This frame joins a pool cleaner's upper body to its chassis and walls in the room from which the pumps draw, at up to 9 kPa of suction. Datum: x forward from mid-length, y left, z above the floor. The chassis ends in a seam at z = 128.3 + 0.106x, 350 mm wide at most, and offers bosses for 3.9 mm screws at (-104, ±136, 95), (-25, ±146, 111) and (69, ±152, 131). A deck lies on top at z 217.5, with 3.5 mm screws at (-131, ±45), (-88, ±111) and (-42, ±109); a basket of 126 x 181 mm, centred on x -50.5, passes through. Side panels clip on near y ±124, x -72 and -26, z 148 and 204; a rear panel near x -140, y ±42, z 140 and 205; side frames 5 mm above the seam at x -138, -72 and -26. A 9.6 mm plug passes the rear at z 130. In front the wall must clear the motor housing's flange, which fills x 13 to 140 and y ±120 up to z 146, and meet two fences, one on the housing and one under the deck, which part at the pumps' middle, z 180. The frame is lowered over the pumps' ducts, which reach out to y ±159 between x -2 and 47. The lid's catch, 10 mm wide, hooks under the deck at x -123, y 0. Sun and chlorinated water; 30,000 a year.

One moulding does both jobs: a visible strip on the chassis seam, and behind it an inner wall up to the deck. ASA suits the strip, which stands in the sun.

The wall is 2.7 mm thick. Between seam and deck it spans up to 100 mm, and as a simply supported strip under 9 kPa it sees 0.75 x 0.009 x 100² / 2.7² = 9.3 MPa. It leans in by 0.6 degrees, so the core draws. At the top it turns inward into a 2.5 mm ledge, which carries the deck's screws and is cut out round the basket.

The clips go through plain windows in the wall, so the barbs and their bending stay on the panels. Slides form the windows. Beside the strip, six cups reach down to the chassis bosses, so short screws do although the bosses lie up to 36 mm apart in height. A 10.5 mm hole lets the plug through.

CAD program (CadQuery, mm):

```python
"""Belt frame. The white strip under the waist. The wall behind it, which the panels clip to."""

import math
from itertools import accumulate
import cadquery as cq

WALL, DRAFT, TAPER, GAP = 2.5, 0.6, 1, 0.25  # shell wall, draft of walls and of round features, half of a seam
CORNER_R = WALL / 2
SHUT_OFF = 3  # the lean of a free edge along which a mould's halves shut on each other
SIDES = (1, -1)  # left, right
FAR = 300
WHEELBASE, AXLE_RISE = 293, 30.25
REAR_AXLE = (-159.5, 40)
FRONT_AXLE = (REAR_AXLE[0] + WHEELBASE, REAR_AXLE[1] + AXLE_RISE)
AXLE_SPAN = math.dist(FRONT_AXLE, REAR_AXLE)
AXLE_SLOPE = math.degrees(math.asin(AXLE_RISE / AXLE_SPAN))
BELT = [(-185, 0), (-183, 42), (-177.5, 80), (-168, 108), (-152, 134), (-128, 153), (-98, 163), (-55, 170), (-5, 174), (40, 175), (78, 173), (110, 167), (137, 154), (156, 130), (167, 96), (173, 50), (175.5, 0)]
SEAM = (128.3, 0.106)
SILL = (136.3, 0.106)
CREASE_LINE = (178, -0.027)
SEAM_X = 78
STRIP_H = 4
STRIP_Y = 107
CATCH_X = -122.5
SOCKET_Z = 130
HOOD_R = 59
EAR_R = 28.5
BOSS_H = 14
BELT_SCREWS = [(-104, 136), (-25, 146), (69, 152)]
INNER_WALL = [(-141, 82, 25), (-92, 124.5, 25), (-9, 124.5, 6), (60, 93.5, 0)]
FLANGE_END = -7
TRAY_Z = 220
DUCT_Y = 160
TOP_SCREWS = [(-131, 45), (-88, 111), (-42, 109)]
PANEL_CLIPS = [(-72, 205), (-26, 203), (-72, 146), (-26, 150)]
REAR_CLIPS = [(42, 205), (42, 140)]
SILL_CLIPS, SILL_CLIP_Z, SILL_LUG = (-72, -26), 5, (-138, 121)  # they hold the side frames' bottom strips, this far over the seam
CLIP_W, CLIP_T, BARB = 10, 2, 0.7
BASKET_X = (-113.5, 12.5)
BASKET_Y = 90.5
BASKET_R = 10.5
HOUSING_X = (26, 127)
HOUSING_Y = 107
HOUSING_Z = (25, 143)
HOUSING_WALL = 3
HOUSING_FLANGE = 13
LID_TOP = HOUSING_Z[1] + HOUSING_WALL
PLUG_D = 9.6
PUMP_Z = 180
MIDDLE = 3.5
LARGE = 3.9


def lean(depth, draft=DRAFT):
    return abs(depth) * math.tan(math.radians(draft))


def level(line, x, lift=0):
    return line[0] + line[1] * x + lift


def both(half):
    """A counterclockwise outline from its left half."""
    return [(u, -v, *rest) for u, v, *rest in half] + half[::-1]


def rect(u, v, radius=0):
    return [(u[0], v[0], radius), (u[1], v[0], radius), (u[1], v[1], radius), (u[0], v[1], radius)]


def about(middle, size):
    return middle - size / 2, middle + size / 2


def outline(corners, z, grow=0):
    """A closed wire through the rounded corners of a convex, counterclockwise outline, moved out by grow."""
    points = [cq.Vector(x, y, z) for x, y, _ in corners]
    marks = []
    for k, point in enumerate(points):
        into = (point - points[k - 1]).normalized()
        out = (points[(k + 1) % len(points)] - point).normalized()
        turn = into.getAngle(out)
        mitre = cq.Vector(into.y + out.y, -into.x - out.x, 0).normalized()
        point = point + mitre * (grow / math.cos(turn / 2))
        radius = max(corners[k][2] + grow, 0.2) if corners[k][2] else 0
        reach, sag = radius * math.tan(turn / 2), radius * (1 / math.cos(turn / 2) - 1)
        marks.append((point - into * reach, point - mitre * sag, point + out * reach, radius))
    edges = []
    for (start, middle, end, radius), following in zip(marks, marks[1:] + marks[:1]):
        if radius:
            edges.append(cq.Edge.makeThreePointArc(start, middle, end))
        edges.append(cq.Edge.makeLine(end, following[0]))
    return cq.Wire.assembleEdges(edges)


def stack(corners, levels):
    """A solid through an outline at several (height, growth)."""
    return cq.Workplane(obj=cq.Solid.makeLoft([outline(corners, z, grow) for z, grow in levels], True))


def well(d, start, end, at):
    """A round body of diameter d at start; it widens by the taper toward its upper end."""
    height = end - start
    return cq.Workplane(obj=cq.Solid.makeCone(d / 2, d / 2 + lean(height, TAPER), height, cq.Vector(*at, start)))


def under(line, lift=0):
    """All that lies under a sloping seam."""
    return (
        cq.Workplane("XZ")
        .polyline([(-FAR, level(line, -FAR, lift)), (FAR, level(line, FAR, lift)), (FAR, -FAR), (-FAR, -FAR)])
        .close()
        .extrude(FAR, both=True)
    )


def paired(places):
    return [(x, side * y) for side in SIDES for x, y in places]


def clip_window(at, out, barb):
    """The opening for a clip that goes through a wall: out points back to its root, barb to the barb's side."""
    plane = cq.Plane(at, cq.Vector(*barb).cross(cq.Vector(*out)), out)
    low, high = -CLIP_T - BARB - 0.4, 0.05
    return (
        cq.Workplane(plane)
        .workplane(offset=-WALL - 1.5)
        .moveTo(0, (low + high) / 2)
        .rect(CLIP_W + 0.4, high - low)
        .extrude(WALL + 3)
    )


def wall_clip_window(at, z, out):
    """A clip's opening in the leaning inner wall; the upper barbs point up, the lower ones down."""
    place = cq.Vector(*at, z) - cq.Vector(*out) * lean(z - 100)
    return clip_window(place, out, (0, 0, 1 if z > CREASE_LINE[0] else -1))


def inset(plan, depth):
    """A half plan moved inward."""
    ring = [cq.Vector(x, y, 0) for x, y in [(plan[1][0], -plan[1][1]), *plan, (plan[-2][0], -plan[-2][1])]]
    moved = []
    for a, p, b in zip(ring, ring[1:], ring[2:]):
        n = ((p - a).normalized() + (b - p).normalized()).normalized()
        moved.append((p.x + n.y * depth, p.y - n.x * depth))
    return moved


def laid(plan, line, lift=0):
    return [(x, y, level(line, x, lift)) for x, y in plan]


def whole(half):
    """A ring from its left half; it starts at the front."""
    return half[::-1] + [(x, -y, *z) for x, y, *z in half[1:-1]]


def closed(half):
    """A curve through a half ring and its mirror image."""
    belt = whole(BELT)
    steps = [0, *accumulate(math.dist(a, b) for a, b in zip(belt, belt[1:] + belt[:1]))]
    spline = cq.Edge.makeSpline([cq.Vector(*p) for p in whole(half)], periodic=True, parameters=steps)
    return cq.Wire.assembleEdges([spline])


def lofted(rings):
    return cq.Workplane(obj=cq.Solid.makeLoft([closed(ring) for ring in rings], True))


def deck_z(x):
    """The top of the shelf that follows the track."""
    slope = math.radians(AXLE_SLOPE) + math.asin((HOOD_R - EAR_R) / AXLE_SPAN)
    return FRONT_AXLE[1] + HOOD_R / math.cos(slope) + (x - FRONT_AXLE[0]) * math.tan(slope)


def boss_top(x):
    return min(round(deck_z(x) + BOSS_H), 137)


def inner_wall(grow=0, start=100, end=TRAY_Z - WALL):
    grow -= lean(start - 100)
    return stack(both(INNER_WALL), [(start, grow), (end, grow - lean(end - start))])


def wall_end():
    """Where the inner wall clears the housing's flange and meets the fences. Its edge leans back both ways from the pumps' middle."""
    tip = HOUSING_FLANGE + 0.4 - lean(PUMP_Z - LID_TOP, SHUT_OFF)
    return stack(HOUSING, [(z, tip + lean(z - PUMP_Z, SHUT_OFF)) for z in (100, PUMP_Z, TRAY_Z)])


HOUSING = rect(HOUSING_X, (-HOUSING_Y, HOUSING_Y), 8)

top, high = TRAY_Z - WALL, SILL[0] - SEAM[0] - 2 * GAP

# the strip and its flange
frame = lofted([laid(BELT, SEAM), laid(inset(BELT, 2), SEAM, high)])
frame = frame.cut(lofted([laid(inset(BELT, 4.3), SEAM, WALL), laid(inset(BELT, 4), SEAM, high + 1)]))
frame = frame.cut(
    cq.Workplane("XY")
    .pushPoints(paired([(0, (STRIP_Y + FAR) / 2)]))
    .box(2 * FAR, FAR - STRIP_Y, 2 * FAR)
    .cut(under(SEAM, STRIP_H - GAP))
)
rail = DUCT_Y + 3  # the flange is cut away where it must pass the pumps' ducts
frame = frame.cut(
    cq.Workplane("XY", origin=(0, 0, 100))
    .polyline(both([(FLANGE_END, rail), (61, rail), (61, 144), (FAR, 144)]))
    .close()
    .extrude(50)
)

# the inner wall, rounded where it stands on the flange
frame = (
    frame.union(inner_wall().cut(under(SEAM, 0.2)).cut(wall_end()))
    .edges(cq.selectors.BoxSelector((-145, -130, 110), (FLANGE_END - 2, 130, 132), boundingbox=True))
    .fillet(CORNER_R)
)

# wells whose floors bear on the bosses
bore = 2 * LARGE + 0.7
for x, y in paired(BELT_SCREWS):
    seat, mouth = boss_top(x), level(SEAM, x, 3)
    frame = (
        frame.union(well(bore + 3.6, seat, mouth, (x, y)).intersect(under(SEAM, WALL / 2)))
        .cut(well(bore, seat + WALL, mouth + 12, (x, y)))
        .cut(cq.Workplane("XY", origin=(x, y, seat - 1)).circle((LARGE + 0.5) / 2).extrude(WALL + 2))
    )

# the room inside the wall, and the openings in its top
frame = (
    frame.cut(inner_wall(-WALL, 90, top - WALL).faces(">Z").edges().fillet(CORNER_R))
    .cut(stack(both(INNER_WALL), [(top - 4, -20), (top + 1, -20)]))
    .cut(cq.Workplane("XY", origin=(SEAM_X - GAP, 0, 0)).box(FAR, 2 * FAR, 2 * FAR, centered=(False, True, True)))
    .cut(stack(rect(BASKET_X, (-BASKET_Y, BASKET_Y), BASKET_R), [(top - 4, 2), (top + 1, 2)]))
    .cut(
        cq.Workplane("XY", origin=(CATCH_X - 3, 0, top - 4))
        .box(BASKET_X[0] - CATCH_X + 3, CLIP_W + 5, 5, centered=(False, True, False))
    )
)

# lugs for the rear sill clips
x, y = SILL_LUG
lug_top = level(SEAM, x, 11)
lug = stack(
    rect(about(x, CLIP_W + 7), (y - WALL - 0.1, y - 0.4)),
    [(100, lean(lug_top - 100)), (lug_top, 0)],
).cut(under(SEAM, 1))
frame = frame.union(lug.mirror("XZ", union=True))

# clip windows
for side in SIDES:
    for x, z in PANEL_CLIPS:
        frame = frame.cut(wall_clip_window((x, side * INNER_WALL[1][1]), z, (0, side, 0)))
    for y, z in REAR_CLIPS:
        frame = frame.cut(wall_clip_window((INNER_WALL[0][0], side * y), z, (-1, 0, 0)))
    for x, y in [SILL_LUG, *((x, INNER_WALL[1][1]) for x in SILL_CLIPS)]:
        place = (x, side * (y - lean(25)), level(SEAM, x, SILL_CLIP_Z))
        frame = frame.cut(clip_window(place, (0, side, 0), (SEAM[1], 0, -1)))

# screw holes in the top, and the hole that lets the charging lead's plug through the inner wall
frame = frame.cut(
    cq.Workplane("XY", origin=(0, 0, top - 4))
    .pushPoints(paired(TOP_SCREWS))
    .circle((MIDDLE + 0.5) / 2)
    .extrude(5)
).cut(
    cq.Workplane("YZ", origin=(-150, 0, SOCKET_Z))
    .circle((PLUG_D + 0.9) / 2)
    .extrude(INNER_WALL[0][0] + 5 + 150)
)

result = frame
```
